This piece covers a bottle-top pump's valve block, gives the hand something to steady, and holds the outlet valve and spout support in place. The block is 51 mm across and 45.7 mm high from its lower edge (height 0), just above a turning collar; a jacket's M46 x 1 thread enters its top, with a 51 mm flange seating at 47.7 mm, the valve's 12 and 7 mm spigots pass in front at 21.7 and 10.7 mm, and an M8 vent cap behind at 23.7 mm. A fork 2 mm thick and 19.4 mm wide, dropped into the valve's groove, must be kept 28.5 to 30.5 mm in front of the axis against about 5 N, while the support's two hooks, 28.5 to 30.3 mm forward and 12.3 mm or more to each side, slide down to rest at 7.7 mm; expect splashes, 121 °C steam and 8,000 a year.

A cup dropped over the block covers it, and its 2 mm top lip is clamped between block and flange, so it needs no screws of its own. It is injection moulded in polypropylene, which stands splashes and steam. The walls are close to 2 mm and the outside is 56 mm across.

Two T-shaped rails at the front do both holding jobs. The fork drops between them, and their heads overlap it by about 1.7 mm on each side, so the valve cannot push it out. The support's hooks slide down the outer sides, behind the same heads, and land on ledges at 7.7 mm.

The mould parts at the rails' foot, where the cup is widest, so the outside and the rails draw cleanly. Side pins form the three port holes. These are 0.4 mm larger than what passes through them, because the sealing is done in the block. The hole in the lip clears the jacket's thread in the same way.

CAD program (build123d, mm):

```python
"""Housing."""

from math import radians, tan
from build123d import *

CUT = Mode.SUBTRACT
DRAFT = 0.6  # degrees
SLOPE = tan(radians(DRAFT))
PLAY = 0.4  # on the diameter, between mouldings
HOUSING_Z = 232.3
BLOCK_TOP = 278
HOUSING_TOP = 280
OUTLET_Z, RETURN_Z, VENT_Z = 254, 243, 256
BLOCK_D = 51
OUTLET_D = 12
RETURN_D = 7
VENT_D = 8
HOUSING_D = 56
RAIL_Z, LEDGE_TOP, RAIL_TOP = 238, 240, 265
RAIL_WEB, RAIL_HEAD, RAIL_X = (9.9, 12.2), (7.8, 14.2), (30.4, 32.8)  # at the foot
JACKET_THREAD_D = 46
UP = (Align.CENTER, Align.CENTER, Align.MIN)


def section(*points):
    """A half section to revolve about z, from corners (radius, height)."""
    with BuildSketch(Plane.XZ) as half:
        Polygon(*points, align=None)
    return half.sketch


def rod(d, start, end, plane=Plane.XY, d_end=None, mode=Mode.ADD):
    """A cylinder or cone along the plane's normal."""
    with Locations(plane.offset(start)):
        if d_end is None:
            return Cylinder(d / 2, end - start, align=UP, mode=mode)
        return Cone(d / 2, d_end / 2, end - start, align=UP, mode=mode)


def across(z):
    """The plane of a hole along x at that height."""
    return Plane((0, 0, z), x_dir=(0, 1, 0), z_dir=(1, 0, 0))


h, lip, widest = HOUSING_TOP - HOUSING_Z, BLOCK_TOP - HOUSING_Z, RAIL_Z - HOUSING_Z
r, inside = HOUSING_D / 2, BLOCK_D / 2 + 0.1
with BuildPart() as housing:
    # Two T-rails take the clip between them and the spout support outside, which stands on their ledges
    with BuildSketch(Plane.XY.offset(widest)):
        with Locations((inside - 4, RAIL_WEB[0])):
            Rectangle(RAIL_X[1] - inside + 4, RAIL_WEB[1] - RAIL_WEB[0], align=Align.MIN)
        with Locations((RAIL_X[0], RAIL_HEAD[0])):
            Rectangle(RAIL_X[1] - RAIL_X[0], RAIL_HEAD[1] - RAIL_HEAD[0], align=Align.MIN)
    extrude(amount=RAIL_TOP - RAIL_Z, taper=DRAFT)
    with BuildSketch(Plane.XY.offset(widest)):
        with Locations((inside - 4, sum(RAIL_WEB) / 2)):
            Rectangle(sum(RAIL_X) / 2 - inside + 4, RAIL_HEAD[1] - sum(RAIL_WEB) / 2, align=Align.MIN)
    extrude(amount=LEDGE_TOP - RAIL_Z, taper=DRAFT)
    mirror(about=Plane.XZ)
    revolve(section((0, 0), (r - widest * SLOPE, 0), (r, widest), (r - (h - widest) * SLOPE, h), (0, h)), Axis.Z)
    fillet(housing.edges().group_by(Axis.Z)[-1], 0.8)
    rod(2 * (inside + lip * SLOPE), 0, lip, d_end=2 * inside, mode=CUT)
    rod(JACKET_THREAD_D + PLAY, 0, h, mode=CUT)
    for d, z, way in ((OUTLET_D, OUTLET_Z, 1), (RETURN_D, RETURN_Z, 1), (VENT_D, VENT_Z, -1)):
        rod(d + PLAY, min(0, way * HOUSING_D), max(0, way * HOUSING_D), across(z - HOUSING_Z), mode=CUT)

result = housing.part
```
